Inside an 8.3 kV sand-filled fuse, two silver ribbons 4 mm wide and about 650 mm long have to be held in a spiral only 304 mm tall, and this part is their former. Each ribbon rises 12 mm a quarter turn in flat spans 12 mm from the axis, with pairs of weak necks that need sand on both sides, and the tube round it all has a 41.5 mm bore. A copper plate closes each end, with two opposite tabs 10 mm wide that reach 13 mm along the former, their inner faces 10.8 mm from the axis, and a 0.25 mm wire runs down the middle. It must insulate beside arcs that share an 11.7 kV peak, and bear sudden heat; 600 are made yearly.

Arcs burn right beside this part, so a plastic former would char and conduct. I choose cordierite ceramic, which expands little and so stands sudden heat. It is extruded, notched while soft, and fired.

A round rod would touch the ribbon all along and keep sand from its inner side. Four fins touch it only at the corners, and the necks between them stand free. The fin tips have a 2 mm radius, so the foil isn't creased, and their centres form a 20 mm square. That puts the flat spans 12 mm from the axis. The core is 32 mm across the fins, which leaves about 4.6 mm of sand to the tube. The end plates' tabs fit between the fins.

Fins and hub wall are both 4 mm thick, so they dry evenly. The 4 mm bore passes the wire.

Along each fin a ribbon crosses every 24 mm. The sloping ribbon covers 4.5 mm of that, which leaves 19.5 mm of bare fin. A notch 4 mm deep and 8 mm long between crossings adds 8 mm to the path along the fin's crest. But a surface discharge can slant down the fin's side and pass just under the notch, so its shortest path grows by only about 2 mm, to some 21.5 mm.

CAD program (FreeCAD, mm):

```python
"""Core."""

import FreeCAD as App
import Part
from FreeCAD import Vector
from math import hypot

CORE_L, CORE_HUB, CORE_BORE, FIN_SQUARE, FIN_R = 304, 12, 4, 20, 2
NOTCH_L = 8
NOTCH_DEPTH = 4
RIBBON_RISE = 12
RIBBON_SPANS = 25

Z = Vector(0, 0, 1)
bottom = -CORE_L / 2
reach = hypot(FIN_SQUARE, FIN_SQUARE) / 2 + FIN_R

# slot profile of a pair of opposite fins, along x
x = reach - FIN_R
slot = Part.Wire([
    Part.makeLine(Vector(-x, -FIN_R, bottom), Vector(x, -FIN_R, bottom)),
    Part.Arc(Vector(x, -FIN_R, bottom), Vector(reach, 0, bottom), Vector(x, FIN_R, bottom)).toShape(),
    Part.makeLine(Vector(x, FIN_R, bottom), Vector(-x, FIN_R, bottom)),
    Part.Arc(Vector(-x, FIN_R, bottom), Vector(-reach, 0, bottom), Vector(-x, -FIN_R, bottom)).toShape(),
])
fin = Part.Face(slot).extrude(Vector(0, 0, CORE_L))

# the hub's seam is turned into a fin
hub = Part.makeCylinder(CORE_HUB / 2, CORE_L, Vector(0, 0, bottom)).rotated(Vector(), Z, 45)
core = hub.multiFuse([fin.rotated(Vector(), Z, angle) for angle in (45, -45)]).removeSplitter()
core = core.cut(Part.makeCylinder(CORE_BORE / 2, CORE_L, Vector(0, 0, bottom)))

# notches lengthen the creepage between turns
notches = []
for n in range(RIBBON_SPANS - 1):
    z = (n + 1 - RIBBON_SPANS / 2) * RIBBON_RISE
    for side in (-reach, reach):
        notch = Part.makeBox(2 * NOTCH_DEPTH, 3 * FIN_R, NOTCH_L,
                             Vector(side - NOTCH_DEPTH, -1.5 * FIN_R, z - NOTCH_L / 2))
        notches.append(notch.rotated(Vector(), Z, 45 + 90 * n))

result = core.cut(notches)
Part.show(result)
```
